A sprung drive wheel needs a block that holds its fixed shaft and slides up and down with it on two upright posts. Take the shaft's axis, midway between the posts, as datum: the 15 mm shaft has flats 12 mm apart, facing up and down, and a 40 x 44 clamp plate closes on the lower flat with M6 screws 29 mm apart; ball bushes 21 mm across and 57 long stand 38 mm to each side, from 10.5 mm above the axis, on posts whose pitch may be 0.09 mm out; and a spring of 28 mm outside and 23 mm inside diameter presses down round each bush, 45.5 mm above the axis, with up to 144 N. The wheel's middle lies 54 mm outboard and its inner face 31 mm, the motor twists the shaft with up to 12 N m, and 400 blocks are needed a year.

The shaft must not turn, and the bushes must run freely on posts that are never quite at pitch. A block milled from 6061-T6 bar does both in two set-ups.

The main body is 40 x 104 and 35 mm high, so its top is the springs' seat. The bushes stand 22 mm out of it, inside the springs. Their seats are 21.1 mm, a little over size. The bushes are bonded in while the block sits on its own posts, so the compound takes up the pitch error. That leaves 3.4 mm of wall at each end.

A lug of 40 x 44 reaches down round the shaft. Its slot is 15.1 mm wide with a flat roof 6 mm above the axis, which stops the shaft from turning. The lug ends 0.5 mm short of the lower flat, so the clamp plate meets the shaft first and really grips it. The M6 threads are 14 mm deep, as aluminium wants.

The model, in FreeCAD:

```python
"""Wheel carrier. Its origin lies on the axle, between the guide posts."""

import FreeCAD as App
import Part
from FreeCAD import Vector

AXLE_D = 15
AXLE_FLATS = 12
GUIDE_Y = 38
BUSH_SEAT = 21.1
CARRIER_W = 40
CARRIER_L = 104
CARRIER_LOW = 10.5
CARRIER_HIGH = 45.5
LUG_L = 44
CLAMP_PITCH = 29


def box(width, length, height, z=0):
    return Part.makeBox(width, length, height, Vector(-width / 2, -length / 2, z))


seat = 0.5 - AXLE_FLATS / 2  # the clamp meets the shaft's flat before it meets the lug
carrier = box(CARRIER_W, CARRIER_L, CARRIER_HIGH - CARRIER_LOW, CARRIER_LOW)
carrier = carrier.makeFillet(6, [e for e in carrier.Edges if e.BoundBox.ZLength > 1])
carrier = carrier.fuse(box(CARRIER_W, LUG_L, CARRIER_LOW - seat, seat)).removeSplitter()
carrier = carrier.cut(box(CARRIER_W, AXLE_D + 0.1, 20, AXLE_FLATS / 2 - 20))
for y in (-GUIDE_Y, GUIDE_Y):
    carrier = carrier.cut(Part.makeCylinder(BUSH_SEAT / 2, 200, Vector(0, y, -100)))
carrier = carrier.makeChamfer(0.4, [
    e for e in carrier.Edges
    if isinstance(e.Curve, Part.Circle) and abs(e.Curve.Radius - BUSH_SEAT / 2) < 0.01
])
for y in (-CLAMP_PITCH / 2, CLAMP_PITCH / 2):
    carrier = carrier.cut(Part.makeCylinder(6 / 2, 14, Vector(0, y, seat)))
    carrier = carrier.cut(Part.makeCylinder(5 / 2, 18, Vector(0, y, seat)))

result = carrier.removeSplitter()
Part.show(result)
```
